A wire rope hoist hangs from the user's 40 x 40 mm square steel tube, whose corners have a 4 mm radius, by two removable pieces that pass over the tube and are bolted to the hoist's flat top. Taken from that top and the tube's centre line, the tube lies between 26 and 66 mm up, and two M12 bolts with 24 mm washers stand 50 mm to each side. With 1000 kg on the hook and the rope at the drum's end, one piece alone carries 9.3 kN; a test with a quarter more must leave no lasting bend. The piece should also keep the hoist from rolling on the tube, yet slip over it easily. Sheet steel is stocked at 4.76 and 6.35 mm, with nothing between; 60,000 are needed a year, for use in damp workshops.

One hat-shaped strip does the whole job: a crown over the tube, two legs and two feet. The legs stand 42 mm apart, which leaves 1 mm of play on each side of the tube and limits rolling.

The crown's inside radius is 11 mm against the tube's 4, so the strap bears on the tube's corners and stays 3.4 mm clear of its top. The load enters beside the legs and not in the middle of the crown.

The strap is 35 mm wide and 6.35 mm thick. We estimate 390 MPa at 1000 kg, still to be tested. At 4.76 mm the test load would give 390 × 1.78 × 1.25 = 868 MPa, above the yield of about 750.

That yield comes from C45, tempered to 32 HRC. The strip is stamped and bent while soft, then hardened, zinc plated and baked. The foot bends, of 10.5 mm radius, end just short of the washers. The 13 mm holes lie so near them that they are drilled after bending, or they would be pulled oval.

The part in FreeCAD (millimetres):

```python
"""Strap. Tempered, hat-shaped strap that bears on the corners of a 40 x 40 tube; its legs keep the loaded hoist from rolling by more than about 2.5 degrees. Origin under its feet."""

import FreeCAD as App
import Part
from FreeCAD import Vector
from math import sqrt

TOP_Z = 89
TUBE = 40
TUBE_CORNER = 4
TUBE_Z = 135
STRAP_WIDTH = 35
STRAP_GAP = 42
STRAP_SPAN = 134
STRAP_SHEET = 6.35  # 5 is not stocked, and 4.76 yields under the proof load
STRAP_CROWN, STRAP_BEND, STRAP_BOLT_Y = 11, 10.5, 50
STRAP_HOLE_D, STRAP_HOLES = 13, [(0, -STRAP_BOLT_Y), (0, STRAP_BOLT_Y)]

play = (STRAP_GAP - TUBE) / 2
reach = STRAP_CROWN - TUBE_CORNER
crown = TUBE_Z + TUBE / 2 - TOP_Z + reach - sqrt(reach ** 2 - (reach - play) ** 2)  # underside
top = crown + STRAP_SHEET
end = STRAP_SPAN / 2
inner = STRAP_GAP / 2
outer = inner + STRAP_SHEET

# Edge view of the sheet, with sharp bends
profile = [
    (-end, 0), (-inner, 0), (-inner, crown), (inner, crown), (inner, 0), (end, 0),
    (end, STRAP_SHEET), (outer, STRAP_SHEET), (outer, top),
    (-outer, top), (-outer, STRAP_SHEET), (-end, STRAP_SHEET),
]
points = [Vector(-STRAP_WIDTH / 2, y, z) for y, z in profile]
strap = Part.Face(Part.makePolygon(points + points[:1])).extrude(Vector(STRAP_WIDTH, 0, 0))

# Inside and outside radius of each pair of bends
for y, z, radius in [
    (outer, STRAP_SHEET, STRAP_BEND),
    (inner, 0, STRAP_BEND + STRAP_SHEET),
    (inner, crown, STRAP_CROWN),
    (outer, top, STRAP_CROWN + STRAP_SHEET),
]:
    bends = [e for e in strap.Edges
             if min((e.CenterOfMass - Vector(0, side * y, z)).Length for side in (-1, 1)) < 0.001]
    strap = strap.makeFillet(radius, bends)

# Corners of the feet
corners = [e for e in strap.Edges
           if e.BoundBox.XLength < 0.001 and e.BoundBox.YLength < 0.001
           and abs(e.CenterOfMass.y) > STRAP_BOLT_Y]
strap = strap.makeFillet(3, corners)

for x, y in STRAP_HOLES:
    strap = strap.cut(Part.makeCylinder(STRAP_HOLE_D / 2, STRAP_SHEET, Vector(x, y, 0)))

result = strap
Part.show(result)
```
